The lower end of a valve disc needs a pivot. It transmits no torque, but takes 39 kN sideways when the valve is shut, and the disc then bows, so the pivot tilts slightly in its bearing.

Going down from the pipe's axis, it meets a blind 35 mm bore in the disc's hub (floor at 99 mm, mouth at 145.5 mm), then rubber with a 33.5 mm hole up to 160 mm, then a plain bearing with a 35 mm bore from 162 to 192 mm. A screw plug closes the housing, its inner end at 198 mm. The plug must tighten on its own sealing ring, never on the pivot.

It goes in from below before the plug. Years later a workshop has to get it out the same way, with the rubber still gripping it. Expect water at up to 100 °C. We need 1,500 a year.

Between hub floor and plug there are 99 mm. I make the shaft 98 mm long, so 1 mm of float lets the plug seat on its ring.

The lever from the hub's mouth to the bearing's middle is 31.5 mm: 39 kN gives 1,230 Nm and 293 MPa. Annealed 316 would yield, so it is 17-4PH, turned from bar and ground.

The part in the hub and the rubber is a plain 34.96 mm cylinder. In the bearing it is barrelled, highest at the bearing's middle and 0.12 mm lower in radius 16 mm to either side, which keeps the load off the bearing's edges when the shaft tilts. The inner end has a lead-in 3 mm long and 1 mm deep to open the tight rubber hole.

Nothing can push the shaft out from its blind bore, so the lower end has an M10 thread, 16 mm deep, for a puller screw.

CAD program (CadQuery, mm):

```python
"""Stub shaft, drawn upside down: z runs from its inner end, 100 mm below the pipe's axis, down to the plug."""

import math
import cadquery as cq

PILOT_ANGLE = 140
SHAFT_D, CHAMFER = 35, 0.5
SHAFT_PLAY, SHAFT_END, LEAD_IN = 0.04, 100, (3, 1)  # journals f7
BARREL_L, BARREL_DROP = 16, 0.12  # the journals curve away from the bearings' edges, since the shut disc bows
PULLER_D, PULLER_PITCH, PULLER_L, PULLER_DRILLED = 10, 1.5, 16, 21  # M10 thread by which the stub shaft is drawn out
BEARING_L = 30
BEARING_AT = 162
PLUG_FACE = 212
PLUG_L = 16
WASHER_T = 2
JOURNAL_D = SHAFT_D - SHAFT_PLAY
STUB_L = PLUG_FACE + WASHER_T - PLUG_L - SHAFT_END  # the stub shaft stands on the plug
BARREL_AT = BEARING_AT + BEARING_L / 2 - SHAFT_END  # its crest, from a shaft's inner end


def barrel(share):
    """Radius and length along a shaft on its barrelled journal: -1 is the end toward the disc, 0 the crest."""
    return JOURNAL_D / 2 - BARREL_DROP * share**2, BARREL_AT + BARREL_L * share


r, core, (lead, rise) = JOURNAL_D / 2, (PULLER_D - PULLER_PITCH) / 2, LEAD_IN
tip = core / math.tan(math.radians(PILOT_ANGLE / 2))

drill = (
    cq.Workplane("XZ")
    .polyline([
        (0, STUB_L),
        (core, STUB_L),
        (core, STUB_L - PULLER_DRILLED),
        (0, STUB_L - PULLER_DRILLED - tip),
    ])
    .close()
    .revolve(360, (0, 0, 0), (0, 1, 0))
)

shaft = (
    cq.Workplane("XZ")
    .moveTo(*barrel(-1))
    .threePointArc(barrel(0), barrel(1))
    .lineTo(r - rise, STUB_L)
    .lineTo(0, STUB_L)
    .lineTo(0, 0)
    .lineTo(r - rise, 0)
    .lineTo(r, lead)
    .lineTo(r, BARREL_AT - BARREL_L - CHAMFER)
    .close()
    .revolve(360, (0, 0, 0), (0, 1, 0))
    .faces(">Z")
    .workplane(origin=(0, 0, STUB_L))
    .cskHole(PULLER_D, PULLER_D + 2 * CHAMFER, 90, PULLER_L)
    .cut(drill)
)

result = shaft
```
